The upper front body of a drone is closed by two halves; this is the right one. Datum: x aft from the nose, y right from the centre plane, z up from the belly seam, in mm.

- Outer surface: given body shape, 105 high at x 215–319 on the centre plane; at y 207, 30 high at x 280.
- Bonds to the left half at y 0, the belly at z 0, the rear shell at x 345, a wing fairing at y 207 and a 3 mm frame from x 208.
- Belly peg: 4 diameter, 3 high, at (325, 202.5).
- Belly lip, inside the shell: 1 thick, 3 high, 2.4 behind the leading edge, from y 34 to 202.
- A 15 square spar is pushed through sideways after bonding, centred on x 305, z 17, aft edge up by 7.5°.
- Circuit board hung from M3 screws at (121, 40) and (193, 40), top face z 64.
- Avionics deck, z 72–75, hung from 2.9 tapping screws at (220, 49.5) and (284, 49.5); 10 N at touchdown.
- Looms cross y 207 at x 248, z 8, in a space 28 x 16.
- Nose drum, 52 wide, back to x 38.
- 12 a year.

The electronics hang from this shell, so it needs posts as well as a smooth outside. Sintered PA12 gives both in one piece without a mould, which twelve a year would hardly repay.

The skin is 0.9 mm. Posts 8 mm thick run down from it to the board and take heat-set M3 inserts. Posts 7 mm thick meet the deck and have 2.3 mm holes for its tapping screws. Both holes end at z 81, which leaves 1.2 mm under the outside at the aft one's outboard edge. Ending at z 82, it would leave only 0.4 mm there, less than half the skin. The screws are 9.5 mm long, and each needs a 1 mm washer under its head, so that it stops at z 80.5. It still reaches 5.5 mm into its post; a 6.5 mm screw would reach only 3.5 mm, most of it point, and strip easily. With 10 N on the deck, the posts are sized by their screws rather than by load.

The spar arrives last and blind, so its way is a 15.2 mm square hole through a 2 mm rib at y 72 and through the side rib. These hold it in line while the glue sets.

Flanges 2 mm thick and 6 mm deep follow the centre seam, the frame and the rear seam. The side rib is 2 mm, with a rounded window for the looms.

The model, in build123d:

```python
"""Right front shell."""

import functools
import math
from bisect import bisect
from build123d import *

SIDES = (1, -1)  # right, left
BODY_SKIN = 0.9
END_RIB = 2
BOND = 0.1  # glue line
PLAY = 0.25  # between printed faces that pass each other
PEG_FLOAT = 1  # two prints differ in size, so one peg sits in a round hole and the others lie in slots, with so much room each way
STATIONS = (0, 0.01, 0.04, 0.1, 0.2, 0.3, 0.45, 0.6, 0.75, 0.88, 1)
BODY_ROWS = [
    (0, 2, 700, (18, 35, 63, 92, 105, 105, 97, 87, 79, 72), (20, 35, 43, 39, 33, 34, 37, 38, 38, 35)),
    (22, 4, 700, (16, 33, 60, 88, 99, 99, 91, 82, 74, 68), (19, 34, 41, 38, 33, 33, 36, 37, 36, 34)),
    (42, 13, 700, (15, 32, 56, 81, 89, 87, 79, 70, 63, 57), (19, 32, 37, 35, 32, 32, 34, 34, 33, 30)),
    (55, 22, 698, (14, 30, 53, 75, 81, 77, 67, 58, 51, 44), (18, 30, 34, 33, 31, 31, 31, 29, 26, 22)),
    (64, 32, 688, (13, 29, 50, 70, 74, 68, 56, 44, 34, 24), (17, 28, 31, 31, 30, 30, 29, 24, 19, 12)),
    (74, 46, 670, (12, 28, 47, 63, 65, 58, 44, 27, 13, 1), (16, 26, 28, 28, 28, 28, 26, 20, 11, 1)),
    (86, 66, 659, (11, 26, 43, 57, 59, 52, 38, 23, 11, 1), (14, 23, 25, 25, 26, 26, 24, 18, 10, 1)),
    (100, 93, 652, (10, 24, 40, 52, 53, 46, 33, 19, 9, 1), (11, 19, 21, 23, 23, 23, 22, 16, 9, 1)),
    (120, 125, 644, (10, 23, 37, 46, 46, 39, 27, 16, 7, 1), (8, 14, 17, 20, 20, 20, 19, 14, 8, 1)),
    (147, 151, 637, (10, 21, 33, 40, 39, 31, 21, 12, 6, 1), (6, 11, 14, 17, 17, 17, 16, 12, 7, 1)),
    (176, 172, 634, (9, 19, 29, 34, 33, 26, 17, 9, 5, 1), (5, 9, 12, 14, 15, 15, 14, 10, 6, 1)),
    (207, 190, 632, (8, 17, 26, 30, 29, 22, 14, 7, 4, 1), (5, 8, 11, 13, 13, 13, 12, 9, 5, 1)),
]
BODY_Y, BODY_END = BODY_ROWS[-1][0], BODY_ROWS[0][2]
PANEL_X = 345  # seam between the front and rear panels
FLANGE, FLANGE_DEPTH = 2, 6  # glue flanges for the frames
LIP_H = 3
SEAM_PEGS = (325, 380, 560)
FRAME = 3
FRAME_X = (208, PANEL_X + FLANGE, 455)
FIREWALL_X = 600
NOSE_X = 45
NOSE_W = 52
NOSE_ENDS = {1: 38, -1: 50}  # where it meets the upper and the lower shell
DECK_Z = 72
DECK_SCREWS = [(x, side * 49.5) for x in (220, 284) for side in SIDES]
BOARD_X = 157
BOARD_Z = 64
BOARD_HOLES = [(x, y) for x in (-36, 36) for y in (-40, 40)]
BOARD_SCREWS = [(BOARD_X + x, y) for x, y in BOARD_HOLES]
SPAR = 15
SPAR_X = 305
SPAR_Z = 17
SPAR_END = 244
SPAR_ROLL = 7.5
LOOM_HOLES = ((248, 8, 28, 16), (516, -1, 32, 12))  # x, z, length, height
PEG = (4, 6)
BOARD_INSERT = (3, 4)


def block(x0, x1, y0, y1, z0, z1):
    return Solid.make_box(abs(x1 - x0), abs(y1 - y0), abs(z1 - z0), Plane((min(x0, x1), min(y0, y1), min(z0, z1))))


def rod(start, end, d):
    start, end = Vector(start), Vector(end)
    return Solid.make_cylinder(d / 2, (end - start).length, Plane(start, z_dir=end - start))


def rod_z(x, y, z0, z1, d):
    return rod((x, y, z0), (x, y, z1), d)


def slot_y(x, y0, y1, z, length, height):
    with BuildPart() as slot:
        with BuildSketch(Plane.XZ.offset(-y0)):
            with Locations((x, z)):
                SlotOverall(length, height)
        extrude(amount=y0 - y1)
    return slot.part


def peg_slot(start, end, along, d):
    """A rod from start to end, drawn out each way by the float of a peg."""
    start, end = Vector(start), Vector(end)
    with BuildPart() as slot:
        with BuildSketch(Plane(start, along, end - start)):
            SlotCenterToCenter(2 * PEG_FLOAT, d)
        extrude(amount=(end - start).length)
    return slot.part


def through(xs, ys, x):
    """A smooth curve through the given values that never overshoots them."""
    k = min(max(bisect(xs, x) - 1, 0), len(xs) - 2)
    rates = [(b - a) / (v - u) for a, b, u, v in zip(ys, ys[1:], xs, xs[1:])]
    slopes = [rates[0], *(2 * p * q / (p + q) if p * q > 0 else 0 for p, q in zip(rates, rates[1:])), rates[-1]]
    step = xs[k + 1] - xs[k]
    t = (x - xs[k]) / step
    return (1 - t) ** 2 * ((1 + 2 * t) * ys[k] + t * step * slopes[k]) + t * t * ((3 - 2 * t) * ys[k + 1] + (t - 1) * step * slopes[k + 1])


ROOTS = [math.sqrt(share) for share in STATIONS]


@functools.cache
def body_section(y, side):
    """Leading edge, chord and heights of the body at y."""
    rows = [(-BODY_ROWS[1][0], *BODY_ROWS[1][1:]), *BODY_ROWS]  # level across the middle
    ys = [row[0] for row in rows]
    nose, tail = (through(ys, [row[k] for row in rows], y) for k in (1, 2))
    return nose, tail - nose, [0.5, *(through(ys, heights, y) for heights in zip(*(row[3 + (side < 0)] for row in rows)))]


def body_point(t, y, side):
    nose, chord, heights = body_section(abs(y), side)
    return Vector(nose + chord * t * (t + 0.02) / 1.02, y, side * through(ROOTS, heights, t))


def body_height(x, y, side):
    nose, chord, _ = body_section(abs(y), side)
    return body_point(math.sqrt(1.02 * (x - nose) / chord + 0.0001) - 0.01, y, side).Z


@functools.cache
def body_solid(side, wall=0.0):
    """The right half of all that lies under the upper skin or over the lower one; with wall, under its inner face."""
    grid = []
    for k in range(61):
        y = through((0, 15, 24, 36, 43, 60), (-6, 42, 60, 80, 108, BODY_Y + 5), k)
        end = through((0, 50, 74, 120, 220), (0.998, 0.997, 0.975, 0.965, 0.955), abs(y)) if wall else 1
        grid.append([])
        for t in (end * (n / 40) ** 1.2 for n in range(41)):
            point = body_point(t, y, side)
            normal = (body_point(t + 0.001, y, side) - point).cross(body_point(t, y + 1, side) - body_point(t, y - 1, side))
            grid[-1].append(point - normal.normalized() * side * wall)
    return Solid.extrude(Face.make_surface_from_array_of_points(grid, tol=0.3, max_deg=3), (0, 0, -side * 130))


def body_line(x0, x1, half, side, inside):
    """(y, z) across the body, so far inside its skin everywhere between x0 and x1."""
    points = []
    count = 24 if half > 100 else 12
    for y in (half * k / count for k in range(-count, count + 1)):
        height = min(abs(body_height(x, y, side)) for x in (x0, x1))
        slope = (body_height(x0, y + 1, side) - body_height(x0, y - 1, side)) / 2
        points.append((y, side * (height - inside * math.hypot(1, slope))))
    return points


def flange(x, side):
    """A rib round the inside of a shell, from x aft, for a frame or the next panel to be glued to."""
    half, reach = (66, 78) if x > FRAME_X[-1] else (170, BODY_Y + 10)
    line = body_line(x, x + FLANGE, half, side, FLANGE_DEPTH)
    with BuildPart() as rib:
        with BuildSketch(Plane.YZ.offset(x)):
            Rectangle(2 * reach, 300)
            Polygon(*line, (half, -side * 5), (-half, -side * 5), align=None, mode=Mode.SUBTRACT)
        extrude(amount=FLANGE)
    return rib.part


SEAM_PEG_Y = BODY_Y - END_RIB - 2.5


def seam_seat(x, side, z0, z1, d):
    """The boss or the hole of a peg on the seam. In the upper shell the last one is a slot along the rib."""
    start, end = (x, SEAM_PEG_Y, z0), (x, SEAM_PEG_Y, z1)
    return peg_slot(start, end, (1, 0, 0), d) if side > 0 and x == SEAM_PEGS[-1] else rod(start, end, d)


def body_panel(side, front, kept):
    """The right half of a panel of the upper or lower shell with its flanges and side ribs; what is kept stays solid inside it."""
    x0, x1 = (-5, PANEL_X) if front else (PANEL_X, BODY_END + 10)
    ribs = (FRAME_X[0] - FLANGE, PANEL_X - FLANGE) if front else (PANEL_X, FRAME_X[2] - FLANGE, FIREWALL_X - FLANGE)
    pegs_x = [x for x in SEAM_PEGS if x0 < x < x1]
    with BuildPart() as bounds:
        add(block(x0 + (0 if front else FLANGE / 2), x1 - (FLANGE / 2 if front else 0), -1, BODY_Y - END_RIB, -side, side * 120))
        add([flange(x, side) for x in ribs] + [seam_seat(x, side, -7, 7, PEG[0] + 3) for x in pegs_x] + kept, mode=Mode.SUBTRACT)
    with BuildPart() as panel:
        add(body_solid(side) & block(x0, x1, 0, BODY_Y, 0, side * 120))
        add(body_solid(side, BODY_SKIN) & bounds.part, mode=Mode.SUBTRACT)
        add(seam_window(side, front), mode=Mode.SUBTRACT)
        add([slot_y(x, BODY_Y - 4, BODY_Y + 1, *hole) for x, *hole in LOOM_HOLES], mode=Mode.SUBTRACT)
        if side > 0:
            add([seam_seat(x, side, 0, LIP_H + PLAY, PEG[0] + 2 * BOND) for x in pegs_x], mode=Mode.SUBTRACT)
        else:
            add([rod_z(x, SEAM_PEG_Y, -1, LIP_H, PEG[0]) for x in pegs_x])
    return panel.part


def seam_window(side, front):
    x = PANEL_X - FLANGE * front
    return block(x, x + FLANGE, -BODY_Y, BODY_Y, -side * 5, side * 120) - flange(x, side)


def nose_cheeks():
    return [block(-5, NOSE_X + 12, side * NOSE_W / 2, side * (NOSE_W / 2 + 2), -60, 60) for side in SIDES]


def nose_notch(side):
    return block(-5, NOSE_ENDS[side], -NOSE_W / 2 - BOND, NOSE_W / 2 + BOND, -60, 60)


def spine_rib(x0, x1):
    """The glue flange along the centre seam."""
    line = [(x0 + (x1 - x0) * k / 12, body_height(x0 + (x1 - x0) * k / 12, 0, 1) - FLANGE_DEPTH) for k in range(13)]
    with BuildPart() as rib:
        with BuildSketch(Plane.XZ):
            Polygon(*line, (x1, 130), (x0, 130), align=None)
        extrude(amount=FLANGE, both=True)
    return rib.part


SPAR_AT = Pos(SPAR_X, 0, SPAR_Z) * Rot(0, -SPAR_ROLL, 0)  # the spar's place; y runs along it


def square(size, y0, y1):
    return block(-size / 2, size / 2, y0, y1, -size / 2, size / 2)


def insert_hole(x, y, z, size):
    return rod_z(x, y, z, z + size[1] + 1.5, size[0] + 1)


@functools.cache
def make_right_front_shell():
    with BuildPart() as shell:
        add(body_panel(1, True, [*nose_cheeks(), spine_rib(NOSE_ENDS[1] - 4, PANEL_X), block(SPAR_X - 16, SPAR_X + 16, 72, 72 + END_RIB, -2, 120),
                                 *(rod_z(x, y, BOARD_Z, 120, 8) for x, y in BOARD_SCREWS), *(rod_z(x, y, DECK_Z + FRAME, 120, 7) for x, y in DECK_SCREWS)]))
        add([rod_z(x, y, DECK_Z, DECK_Z + 9, 2.3) for x, y in DECK_SCREWS], mode=Mode.SUBTRACT)  # they end 1.2 or more under the outside; each screw has a washer of 1
        add([nose_notch(1), SPAR_AT * square(SPAR + 2 * BOND, 0, SPAR_END), *(insert_hole(x, y, BOARD_Z, BOARD_INSERT) for x, y in BOARD_SCREWS)], mode=Mode.SUBTRACT)
    return shell.part


result = make_right_front_shell()
```
